- Stiffener inside a plastic cargo door. It ties two hinge arms to the latch keeper, so the door hangs true.
- Datum: the lower hinge screw nearest the hinge; x toward the latch, y up.
- Hinge arms: M8 screws at (0, 0), (23, 0), (0, 180) and (23, 180).
- Keeper: M6 screws at (594, 156.5) and (594, 184.5).
- All screws come from the cargo side through a 4 mm plastic inner pan, and nothing can be reached behind. At the M8 screws, steel spacers 15 mm across pass through the pan and bear on the stiffener, so that the plastic is not clamped.
- The pocket in the pan runs from x = -14 to 608 and from y = -13 to 408.
- The door weighs about 6 kg, centred some 300 mm from the hinge screws: 180 N in a 3 g jolt.
- One design serves a left-hung and a right-hung door.
- 400 a year.

Six screws have to be held in one plane, and none can have a nut behind it. A flat plate with tapped holes answers both. I use 9.53 mm 6061-T6: it gives the M8 screws seven turns of thread, at a third of the weight of steel.

The outline follows the forces. It is 204 mm tall at the hinges, to take in both arms, and tapers to 48 mm at the keeper. The door's weight gives 180 N x 0.3 m = 54 N m, which the arms take as a pair of 300 N forces, 180 mm apart.

A triangular opening removes the middle and leaves an upper bar, a sloping lower bar and an upright at the hinges. The finished plate weighs about 1.5 kg.

It is laser-cut, then drilled and tapped right through, so the same plate turned over fits the other door. Glue to the pan keeps it from rattling.

CAD program (FreeCAD, mm):

```python
"""Door frame. Lies inside the door and ties its two hinge arms to the keeper.

x runs toward the latch and y up, as in the brief, but the brief's datum lies at x = 28, y = 779.54.
"""

import math

import FreeCAD as App
import Part
from FreeCAD import Vector

PLATE_10 = 9.53
PLATE_16 = 15.88
PAN_Y = (10, 640)
DOOR_AXIS_Y, OUTRIGGER_Z, WASHER_T, LATCH_Z, KEEPER_Y = -200, (755, 935), 1.6, 950, 622
NECK_T = PLATE_16
NECK_SCREWS = (228, 251)


def outline(corners):
    """A face through corners (x, y, radius), each of them rounded."""
    points = [Vector(x, y, 0) for x, y, _ in corners]
    arcs = []
    for i, (_, _, radius) in enumerate(corners):
        corner = points[i]
        back = (points[i - 1] - corner).normalize()
        ahead = (points[(i + 1) % len(points)] - corner).normalize()
        half = back.getAngle(ahead) / 2
        setback = radius / math.tan(half)
        middle = corner + (back + ahead).normalize() * (radius / math.sin(half) - radius)
        arcs.append((corner + back * setback, middle, corner + ahead * setback))
    edges = []
    for i, arc in enumerate(arcs):
        edges.append(Part.LineSegment(arcs[i - 1][2], arc[0]).toShape())
        edges.append(Part.Arc(*arc).toShape())
    return Part.Face(Part.Wire(edges))


def prism(corners, depth):
    return outline(corners).extrude(Vector(0, 0, depth))


def pierce(shape, d, spots):
    """Through holes along z."""
    return shape.cut([Part.makeCylinder(d / 2, 600, Vector(x, y, -300)) for x, y in spots])


NECK_Z = [z + 15 + WASHER_T + NECK_T / 2 for z in OUTRIGGER_Z]
NECK_SPOTS, KEEPER_SPOTS = [(DOOR_AXIS_Y + y, z) for y in NECK_SCREWS for z in NECK_Z], [(KEEPER_Y, LATCH_Z + z) for z in (-14, 14)]

front, rear, low, top = PAN_Y[0] + 9, PAN_Y[1] - 9, NECK_Z[0] - 10, LATCH_Z + 24
frame = prism([(front, low, 8), (100, low, 20), (rear, LATCH_Z - 24, 8), (rear, top, 8), (front, top, 8)], PLATE_10)
frame = frame.cut(prism([(75, low + 40, 8), (480, top - 44, 8), (75, top - 44, 8)], PLATE_10))
frame = pierce(frame, 8, NECK_SPOTS)
frame = pierce(frame, 6, KEEPER_SPOTS)

result = frame
Part.show(result)
```
